A robot gearhead's output turns in one row of crossed rollers. Design the fixed ring that holds them. The datum is its seat on the housing, with stations positive to the front.

1. Housing: bore Ø58 H6 behind the seat, at least 5 deep. A lip of bore Ø81.3 reaches +6. Eight M4 screws on Ø72, from 0° at 45° steps, stand 5.5 proud. A Ø2.7 hole in the seat, 2.1 deep, on Ø76 at 67.5°, has room for the end of a pin.
2. Rollers: 40, Ø5 x 4.8, on Ø64.2 at +11.5, alternately square to each other. The inner ring is in one piece, so they must be fed in after it.
3. Inner ring: Ø63.2 at the rollers, Ø50 behind them, Ø59 at the front.
4. Lip seal 59 x 67 x 5 at the front. The driven link passes at +25.
5. The arm's bore, Ø85, surrounds it.
6. Tilting moment 145 N m, from 1,450 N hung 100 mm ahead of the rollers; -10 to 80 °C.
7. 1,200 a year.

The rollers run straight on this ring, so it is turned from 100Cr6, and its 90° raceway is hardened and ground. The worst roller carries about 845 N, or 1,840 MPa over 3.6 mm of contact, which softer steel would not stand.

I keep the ring whole and fill it through a radial Ø8 hole. A roller measures 6.9 mm across its corners, so it passes. The hole sits at 67.5°, midway between two screws, and a Ø2.5 hole from the rear takes a pin that locks its plug and stands 2 mm out into the housing's hole.

The outside is Ø83, clear of the arm's bore, and steps down to Ø81 inside the housing's lip. That leaves 5.7 mm of steel behind the raceway. The Ø58.01 js5 spigot is a transition fit in the housing, at most about 0.016 mm tight or loose; it is ground in one holding with the raceway, so both run true. The Ø67 seal bore is 5.3 mm deep, so the seal sits 0.3 mm below the front face. That face ends at 24.5 mm, 0.5 mm short of the link.

The part in build123d (millimetres):

```python
"""Nose 20. The one-piece outer ring of the cross roller bearing.

The part's z = 0 is its seat on the housing. The stations in SIZES are measured from the housing's
mounting face instead, which lies 2 mm behind that seat.
"""

import math
from build123d import *

SIZES = dict(  # name=(size 20, size 14)
    size=(20, 14),
    lies_at=((0, 0), (7, -107.5)),       # x and y of the middle of the mounting face
    peak_torque=(56, 18),                # N m at the output; 25 and 5.4 rated
    tilting_moment=(145, 27),            # N m that the output bearing allows
    # Housing
    square=(90, 60),
    square_t=(10, 8),
    corner_r=(8, 5),
    corner_circle=(105, 70),
    corner_hole=(9, 5.5),
    pilot_d=(85, 56),                    # h7, for the bore of the fixed link
    pilot_l=(8, 3),
    neck_d=(87, 58.5),
    neck_l=(4, 3.5),
    seat_z=(2, -1),                      # station of the face that the nose is screwed to
    register_d=(58, 39),                 # one bore centres nose and circular spline
    register_l=(5, 4),
    cord=(1.5, 1),                       # O-rings round the spigots
    screw_circle=(72, 49),
    nose_screw=((4, 16), (2.5, 10)),     # thread and length
    nose_screw_in=(5.5, 3.5),
    ring_screw=((4, 16), (3, 12)),
    ring_screw_in=(9.5, 6),
    # Nose and cross roller bearing
    nose_d=(83, 55),
    nose_z=(26.5, 19.5),
    nose_tail_d=(81, 53.5),              # inside the pilot
    throat_d=(54, 36.6),                 # clears the cup
    race_z=(13.5, 9),
    race_d=(64.2, 41),                   # pitch circle of the rollers
    roller_d=(5, 3.5),
    rollers=(40, 36),                    # a full complement
    race_land=(6.5, 5),                  # from the middle of the raceway to the nose's rear lip
    plug_d=(8, 6),
    plug_dimple=((4, 1.2), (2.5, 0.9)),  # diameter and depth
    plug_pin=((2.5, 20), (2, 16)),       # ISO 2338
    plug_pin_circle=(76, 49.8),
    seal=((59, 67, 5), (40, 50, 4)),     # shaft, bore, width; the slim one of size 20 is moulded to order
    # Output flange
    face_z=(27, 21),
    output_circle=(45, 30),
    output_thread=((6, 10), (4, 7)),     # thread and its depth
    output_angle=(14, 40),
    recess=(((24, 5), (22, 8), (19, 11)), ((14, 5), (12, 7))),  # diameter and depth of each step; the first is H7
    heel_d=(50, 32),
    # Strain wave gear
    band_d=(87, 59),
    band_l=(11, 9.5),
    module=(0.5, 0.3),
    cup_teeth=(100, 120),
    pressure_angle=(14.5, 20),
    wave=(0.44, 0.26),                   # what the cam lifts the rim over the balls
    mouth_relief=(0.12, 0.06),           # the teeth sink toward the mouth, by a little more than the coning cup rises there
    tip_taper=(2, 1.5),                  # degrees by which the tips fall off from the balls inward
    cup_bore=(49, 34),
    cup_l=(28, 23.5),
    cup_wall=(0.3, 0.25),
    cup_rim=(0.5, 0.35),                 # under the teeth
    diaphragm=((0.4, 0.2), (0.35, 0.2)),  # at the boss and outside: the taper spreads the bending
    taper_d=(42, 28),                    # where the diaphragm's taper ends
    teeth_l=(12, 9),
    boss_d=(32, 21),
    boss_t=(2.5, 2.4),
    boss_bore=(16, 8),
    plate_d=(37, 24),
    plate_t=(3, 3),
    cup_screw=((5, 12), (4, 12)),        # their friction carries 150 and 44 N m
    cup_screws=(8, 6),
    cup_circle=(24, 15),
    dowel_d=(3, 2),
    dowel_l=(8, 6),
    dowel_circle=(27, 17),
    ring_dowel_l=(16, 14),               # ISO 2338
    # Wave generator
    cam_d=(35.6, 25),                    # bore of the catalogue's flexible bearing while it is round
    cam_t=(8, 6),
    ball_d=(4.76, 3.175),
    race_t=(1.3, 0.9),
    race_edge=(0.5, 0.3),                # the outer ring's corners, which lead the oval into the round cup
    cam_collar=((37.6, 2.5), (26.6, 2)),  # diameter and thickness
    cam_holes=((4, 27), (3, 17)),        # diameter and circle
    disc=((32, 3.5), (22, 2.5)),         # diameter and thickness
    tongue=((6, 2), (4, 1.5)),           # width and height
    window_r=(3, 2),
    # Input hub and what carries it
    flats=(16, 10),
    stub_d=(14, 8),
    stub_washer=((41, 1.5), (29, 1)),    # outside and thickness; it keeps the flexible bearing and its cage on the cam
    hub_seal=((24, 35, 5), (15, 21, 4)),
    bearing=((20, 37, 9), (12, 24, 6)),  # 6904-2RS and 6901-2RS
    shim_d=(28, 18),                     # DIN 988
    clamp_d=(18, 11),
    motor_shaft=((14, 30), (8, 25)),     # 60 mm and 40 mm frame servo motors
    collar=((40, 11), (26, 8)),          # diameter and width
    collar_screw=((5, 16), (3, 12)),
    collar_arm=(13.5, 8.5),              # from the axis to the screw
    collar_seat=(8, 5),                  # from the middle of the slit to the screw's head
    collar_pin_l=(12, 8),                # ISO 8745
    balance_flat=(2.5, 1.9),             # depth of the flat that balances the collar and its screw
    balance_angle=(170, 160),            # of that flat from the slit
    # Motor adapter; size 14 has it in two pieces
    adapter_d=(88, 60),
    motor_z=(-71, -55.5),
    adapter_screw=((4, 40), (3, 12)),
    adapter_screw_in=(7, 5.5),
    gear_room_d=(46, 32),
    collar_room_d=(48, 29),
    motor_pilot=((50, 4), (30, 3.5)),    # H7 bore and depth, for a 60 mm and a 40 mm frame servo motor
    motor_circle=(70, 46),
    motor_thread=((5, 10), (4, 8)),
    access_d=(12, 8),                    # in line with the collar's screw
    access_seat=(37, 25),                # from the axis to the plug's spot face
    access_head=((21, 2.5), (13, 1.5)),  # diameter and height of the rubber plug's head, on the underside
)
EDGE, LEAD = 0.5, 0.3                    # chamfers of outer edges, and of hidden ends and mouths
SNUG = 0.01                              # what the loading plug, and the spigots that centre the gear, are larger than their bores
CAM_PRESS, BEARING_PRESS = 0.01, 0.01    # what cam and hub are larger than their bearings' bores
SEAM = 0.2                               # between the pilot's end and the nose's shoulder
MORE_TEETH = 2                           # what the ring has more than the cup
HOB_DEPTH, TOOTH_H = 1.25, 1.6           # in modules, from the cup's roots to the hob's pitch line and to the tips
MESH_DEPTH = 1.2
RACE_GAP = 0.5                           # from the rollers' pitch circle to either ring
RACE_RELIEF = (1, 0.2)                   # width and depth of the grinding relief in a raceway's corner
SEAL_SUNK = 0.3
PIN_OUT = 2
END_PLAY = 0.1                           # of the cross disc
COLLAR_PLAY = 0.2                        # between the slack collar and its circlip
CAM_SUNK, DISC_GAP = 0.5, 0.9            # the flexible bearing inside the cup's mouth; the input seal behind the cross disc
WEB, CLIP_ROOM = 1, 3.5                  # between input seal and bearing; between bearing and collar
CASE_SCREWS = 8
NOSE_SCREW_ANGLE = 0
PLUG_ANGLE = 67.5
INPUT_ANGLE = 18                         # of the cam's long axis, at which the collar's screw faces the access hole
DRILL_POINT = 140
THREADS = {2.5: (0.45, 2.05, 2.9, 5, 4.5, 2), 3: (0.5, 2.5, 3.4, 6, 5.5, 2.5), 4: (0.7, 3.3, 4.5, 8, 7, 3),
           5: (0.8, 4.2, 5.5, 9, 8.5, 4), 6: (1, 5, 6.6, 11, 10, 5)}
PITCH, TAP_DRILL, CLEARANCE, COUNTERBORE, HEAD, KEY = ({m: row[k] for m, row in THREADS.items()} for k in range(6))


class Gearhead:
    """One column of SIZES, and the stations that follow from it."""

    def __init__(self, column):
        vars(self).update({name: pair[column] for name, pair in SIZES.items()})
        self.band_z = -self.square_t - self.neck_l
        self.adapter_z = self.band_z - self.band_l
        self.cup_z = self.adapter_z + self.cup_l
        self.cam_z = self.adapter_z + CAM_SUNK                 # the cam's shoulder
        self.disc_z = self.cam_z - self.cam_collar[1] - END_PLAY - self.disc[1]
        self.hub_seal_z = round(self.disc_z - DISC_GAP, 1)
        self.bearing_z = self.hub_seal_z - self.hub_seal[2] - WEB  # the bearing's front face
        self.clip_z = self.bearing_z - self.bearing[2]
        self.collar_z = self.clip_z - CLIP_ROOM                # the collar's front face
        self.access_z = self.collar_z - self.collar[1] / 2
        self.washer_z = self.cam_z + self.cam_t + END_PLAY
        self.collar_clip_z = self.collar_z - self.collar[1] - COLLAR_PLAY
        self.cam_seat = self.cam_d + CAM_PRESS
        self.hub_seat = self.bearing[0] + BEARING_PRESS
        self.ring_teeth = self.cup_teeth + MORE_TEETH
        self.ring_gap_angle = INPUT_ANGLE + 180 / self.ring_teeth  # a tooth of the ring stands on the cam's long axis
        self.ratio = self.cup_teeth // MORE_TEETH
        self.ball_in = CAM_SUNK + self.cam_t / 2               # from the cup's mouth to the balls, where the mesh is set
        self.root_r = self.cup_bore / 2 + self.cup_rim
        self.tip_r = self.root_r + TOOTH_H * self.module
        self.shift = self.root_r / self.module + HOB_DEPTH - self.cup_teeth / 2
        self.ring_tip_r = self.tip_r + self.wave - MESH_DEPTH * self.module
        self.rebate = (self.register_d + 3 * self.cord, 0.8 * self.cord)  # an O-ring's room: diameter and depth
        self.frame = Plane((*self.lies_at, self.square / 2), x_dir=(0, 1, 0), z_dir=(1, 0, 0)).location


LARGE = Gearhead(0)


def chamfered(corners):
    """(radius, z) points of a closed half section from its corners (diameter, z) or (diameter, z, chamfer)."""
    plain, points = [(c[0] / 2, c[1]) for c in corners], []
    for k, (corner, here) in enumerate(zip(corners, plain)):
        if len(corner) == 2:
            points.append(here)
            continue
        for other in (plain[k - 1], plain[(k + 1) % len(plain)]):
            share = corner[2] / math.dist(here, other)
            points.append((here[0] + (other[0] - here[0]) * share, here[1] + (other[1] - here[1]) * share))
    return points


def half_section(corners):
    with BuildSketch(Plane.XZ) as sketch:
        Polygon(*chamfered(corners), align=None)
    return sketch.sketch


def circle_angles(count, start):
    return [start + 360 * k / count for k in range(count)]


def on_circle(diameter, count, start, z=0, rear=False):
    turn = Rot(180, 0, 0) if rear else Location()
    return [Rot(0, 0, a) * Pos(diameter / 2, 0, z) * turn for a in circle_angles(count, start)]


def point_length(d):
    return d / 2 / math.tan(math.radians(DRILL_POINT / 2))


def drilled(d, depth):
    """The room of a blind hole below z = 0."""
    with BuildPart() as room:
        revolve(half_section([(0, -depth - point_length(d)), (d, -depth), (d, 0), (0, 0)]), Axis.Z)
    return room.part


def tap_depths(m, screw_in):
    """How deep the tap and the drill go for a screw that enters so far."""
    tap = round(screw_in + 1.5 * PITCH[m] + 0.1, 1)
    return tap, round(tap + 2 * PITCH[m], 1)


def tapped(m, screw_in):
    """The room of a blind tapped hole below z = 0."""
    (tap, drill), core = tap_depths(m, screw_in), TAP_DRILL[m]
    with BuildPart() as room:
        revolve(half_section([(0, -drill - point_length(core)), (core, -drill), (core, -tap), (m, -tap), (m, 0), (0, 0)]), Axis.Z)
    return room.part


def vee(g, side):
    """Corners of a 90 degree raceway about z = 0, rear to front: side 1 in the nose, -1 in the output flange."""
    reach, (width, depth) = g.roller_d / math.sqrt(2), RACE_RELIEF
    land, corner = g.race_d + 2 * side * RACE_GAP, g.race_d + 2 * side * (reach - width / 2)
    floor = g.race_d + 2 * side * (reach + depth)
    half = [(land, reach - RACE_GAP), (corner, width / 2), (floor, width / 2)]
    return [(d, -z) for d, z in half] + half[::-1]


def shifted(corners, dz):
    return [(c[0], c[1] + dz, *c[2:]) for c in corners]


def nose_section(g):
    """z = 0 is the face that seats in the housing."""
    _, seal_d, seal_w = g.seal
    bore, front, race = g.race_d + 2 * RACE_GAP, g.nose_z - g.seat_z, g.race_z - g.seat_z
    step, seal_floor, lip = g.pilot_l + SEAM - g.seat_z, front - SEAL_SUNK - seal_w, race - g.race_land
    return [(g.throat_d, -g.register_l), (g.register_d + SNUG, -g.register_l, EDGE), (g.register_d + SNUG, 0), (g.nose_tail_d, 0, LEAD),
            (g.nose_tail_d, step), (g.nose_d, step), (g.nose_d, front, EDGE), (seal_d, front, EDGE), (seal_d, seal_floor),
            (bore, seal_floor), *shifted(vee(g, 1), race)[::-1], (bore, lip, EDGE), (g.throat_d, lip)]


def loading_hole(g):
    """Where the rollers' hole meets the outside of the nose, with z outward and y along the gearhead."""
    return Rot(0, 0, PLUG_ANGLE) * Plane((g.nose_d / 2, 0, g.race_z - g.seat_z), x_dir=(0, 1, 0), z_dir=(1, 0, 0)).location


def plug_pin_depth(g):
    return g.plug_pin[1] - PIN_OUT + 0.8


L = LARGE
g = L

with BuildPart() as nose:
    revolve(half_section(nose_section(g)), Axis.Z)
    with Locations(on_circle(g.screw_circle, CASE_SCREWS, NOSE_SCREW_ANGLE, rear=True)):
        add(tapped(g.nose_screw[0], g.nose_screw_in), mode=Mode.SUBTRACT)
    with Locations(loading_hole(g)):
        Hole(g.plug_d / 2, (g.nose_d - g.race_d) / 2 + 0.5)
    with Locations(on_circle(g.plug_pin_circle, 1, PLUG_ANGLE, rear=True)):
        add(drilled(g.plug_pin[0], plug_pin_depth(g)), mode=Mode.SUBTRACT)

result = nose.part
```
